One gear serves all six planet positions in a two-stage reducer for a cart wheel. It meshes with a 17-tooth sun (module 1, 20°, profile shift 0.25) and a fixed 46-tooth ring, at 16 mm from the axis. It turns on a needle cage, 8 mm outside and 10 mm long, on a 5 mm pin.

The slow stage sets the load: 44 N m under braking, shared by three planets, so 920 N on each pin. The fast stage sets the speed, about 2,150 rpm on the pin. It runs both ways in grease for life. We need 9,000 a year.

The ring fixes the tooth count: 46 less twice 16 leaves 14 teeth at module 1. With the 17-tooth sun, plain teeth would want a centre distance of 15.5 mm. Shifting the profile by 0.3 here, with the sun's 0.25, opens it to 16 mm, and it also keeps 14 teeth from being undercut.

The face is 10 mm, the full length of the needle cage. Each mesh carries half of the pin's load, 460 N, or 46 N per mm of face.

The needles run directly in the bore, so it must be as hard as the teeth. I use 16MnCr5: turned, hobbed, then case-hardened to 60 HRC and ground in the bore. The tooth roots lie on 12.1 mm, which leaves 2 mm of steel round the 8 mm bore. Small chamfers of 0.3 mm let the cage slide in.

The model, in build123d:

```python
"""Planet."""

import math
from build123d import *

MODULE = 1
PLANET_TEETH = 14
PLANET_SHIFT = 0.3
BACKLASH = 0.08
PLANET_W = 10
GEAR_EDGE = 0.3
NEEDLE_D = 8
PLANET_D = MODULE * (PLANET_TEETH + 2 + 2 * PLANET_SHIFT)


def polar(r, angle, centre=(0, 0)):
    return centre[0] + r * math.cos(math.radians(angle)), centre[1] + r * math.sin(math.radians(angle))


def gear_outline(teeth, shift, backlash, tip_d, foot_d=None):
    """Involute teeth of 20 degrees with one tooth on +x. Roots are round, or flat at foot_d."""
    alpha = math.radians(20)
    base, step = MODULE * teeth / 2 * math.cos(alpha), 360 / teeth
    involute = lambda a: math.tan(a) - a
    half = lambda r: math.degrees((math.pi / 2 + 2 * shift * math.tan(alpha) - backlash / MODULE) / teeth + involute(alpha) - involute(math.acos(base / r)))
    foot, tip, root = (foot_d / 2 if foot_d else base + 0.02), tip_d / 2, (foot_d / 2 if foot_d else MODULE * (teeth / 2 + shift - 1.25))
    flank_radii = (foot, 0.6 * foot + 0.4 * tip, tip)
    with BuildSketch() as sketch:
        with BuildLine():
            for at in (k * step for k in range(teeth)):
                ThreePointArc(*(polar(r, at - half(r)) for r in flank_radii))
                Line(polar(tip, at - half(tip)), polar(tip, at + half(tip)))
                ThreePointArc(*(polar(r, at + half(r)) for r in flank_radii[::-1]))
                ThreePointArc(polar(foot, at + half(foot)), polar(root, at + step / 2), polar(foot, at + step - half(foot)))
        make_face()
    return sketch.sketch


with BuildPart() as planet:
    extrude(gear_outline(PLANET_TEETH, PLANET_SHIFT, BACKLASH, PLANET_D), PLANET_W)
    Hole(NEEDLE_D / 2)
    chamfer(planet.edges().filter_by(lambda edge: edge.is_closed), GEAR_EDGE)

result = planet.part
```
